A mower's cutting deck is raised by an M8 × 1.25 brass nut, and the part that drives this nut is wanted, 4,000 a year. From the floor of the lower bearing seat, a 6 × 13 × 5 mm bearing stands at 0 to 5 mm and a second must end 0.4 mm short of a shoulder at 71 mm; the nut works between 7.5 and 51.5 mm, and a gear with a 6 mm bore and a 0.8 mm flat sits at 76 to 81 mm under a push-on ring. It turns at 100 rpm with 0.24 Nm, or 0.34 Nm at the peak, pushes with up to 210 N either way, and must hold the deck's height without power in a closed but damp housing.

The nut's thread holds without power: M8 × 1.25 climbs at only 3.2°, far too flat for the deck's weight to turn it back.

The part is turned in one piece from 303 stainless, which cuts cleanly and stands damp. It is 82.8 mm long, with a 6 mm journal at each end of a 60.6 mm thread. The thread's ends are the bearings' shoulders. The upper one lies at 65.6 mm, which puts the second bearing's top at 70.6 mm and leaves the 0.4 mm of end float.

The thread's ends are chamfered down to 6.8 mm, so the shoulders touch the bearings' inner rings only. Since both journals are thinner than the thread's core, the nut can be run on before the last bearing is pressed home.

The upper journal carries on to 83 mm. A milled flat, 0.8 mm deep, starts at 76 mm and drives the gear, and 2 mm above the gear remain for the ring. At 210 N the 6.5 mm core sees about 6 MPa.

The model, in CadQuery:

```python
"""Lead screw. M8 between two journals. The floor of the lower bearing seat lies at z = 139 (BASE_TOP)."""

import cadquery as cq

BASE_TOP = 139
THREAD_Z = (144, 205)
END_FLOAT = 0.4
JOURNAL = 6
GEAR_Z = 215
GEAR_W = 5

GEAR_FLAT, SCREW_ENDS = 0.8, (BASE_TOP + 0.2, GEAR_Z + GEAR_W + 2)

r, (foot, top), (low, high) = JOURNAL / 2, SCREW_ENDS, THREAD_Z

screw = (
    cq.Workplane("XZ")
    .polyline([
        (0, foot),
        (r - 0.4, foot),
        (r, foot + 0.4),
        (r, low),
        (3.4, low),
        (4, low + 0.6),
        (4, high - END_FLOAT - 0.6),
        (3.4, high - END_FLOAT),
        (r, high - END_FLOAT),
        (r, top - 0.4),
        (r - 0.4, top),
        (0, top),
    ])
    .close()
    .revolve(360, (0, 0, 0), (0, 1, 0))
)

flat = (
    cq.Workplane("XY", origin=(r - GEAR_FLAT, 0, GEAR_Z))
    .box(5 - (r - GEAR_FLAT), 10, top - GEAR_Z, centered=(False, True, False))
)

result = screw.cut(flat)
```
